An aluminium piston must not touch its 40 mm anodised bore (40.00 to 40.06 mm), though the thrust acts off its axis and presses it sideways with about 420 N near each end, at speeds up to 3 m/s. From the piston's axis, the bearing part has a seat 36 mm in diameter and 10 mm wide, between a 39 mm shoulder and an end piece fitted afterwards; a band runs lengthwise through a channel 15 mm wide on one side, and a keyway 4 mm wide and 1.8 mm deep lies a quarter turn from it. Each piston takes two, which makes 3,000 a year.

Acetal slides well on anodised aluminium, and moulding gives the ring its key and gap in one shot.

The ring is 39.8 mm across, so it has 0.1 mm of room on each side in the smallest bore, and stands 0.4 mm proud of the piston's shoulder. The wall is 1.9 mm. At 9.8 mm wide it fills the seat with 0.2 mm to spare. Pressed toward its gap, it bears at 420 N / (9.8 × 23.8 mm) = 1.8 MPa.

A gap of 16 mm stands back 0.5 mm on each side of the band's channel. The key, 3.8 mm wide and 1.5 mm high, holds the gap there; a ring free to turn would run its end into the band. The ring slides on from the piston's end, so it need not be sprung open.

The mould parts round the middle of the ring, and its draft runs both ways from there.

The model, in build123d:

```python
"""Wear ring. Open where the band passes, and keyed so that it stays so. Its draft runs both ways from the middle."""

import math
from build123d import *

RING_SEAT_D, RING_D, RING_W, RING_KEY_W, RING_KEY_H = 36, 39.8, 10, 3.8, 1.5
CHANNEL_W = 15
DRAFT = 1

half = RING_W / 2 - 0.1
lean = half * math.tan(math.radians(DRAFT / 2))
rim = [(half, RING_SEAT_D / 2 + lean), (half, RING_D / 2 - lean)]
with BuildPart() as ring:
    with BuildSketch(Plane.XZ):
        Polygon((0, RING_SEAT_D / 2), *rim, (0, RING_D / 2), *[(-x, r) for x, r in rim[::-1]], align=None)
    revolve(axis=Axis.X)
    with BuildSketch():
        gap = CHANNEL_W / 2 + 0.5
        Polygon((0, -gap), (half, -gap - lean), (half, gap + lean), (0, gap), (-half, gap + lean), (-half, -gap - lean), align=None)
    extrude(amount=RING_D, mode=Mode.SUBTRACT)
    with BuildSketch(Plane.YZ):
        with Locations((-RING_SEAT_D / 2, 0)):
            Rectangle(2 * RING_KEY_H, RING_KEY_W)
    extrude(amount=half, both=True, taper=DRAFT)

result = ring.part
```
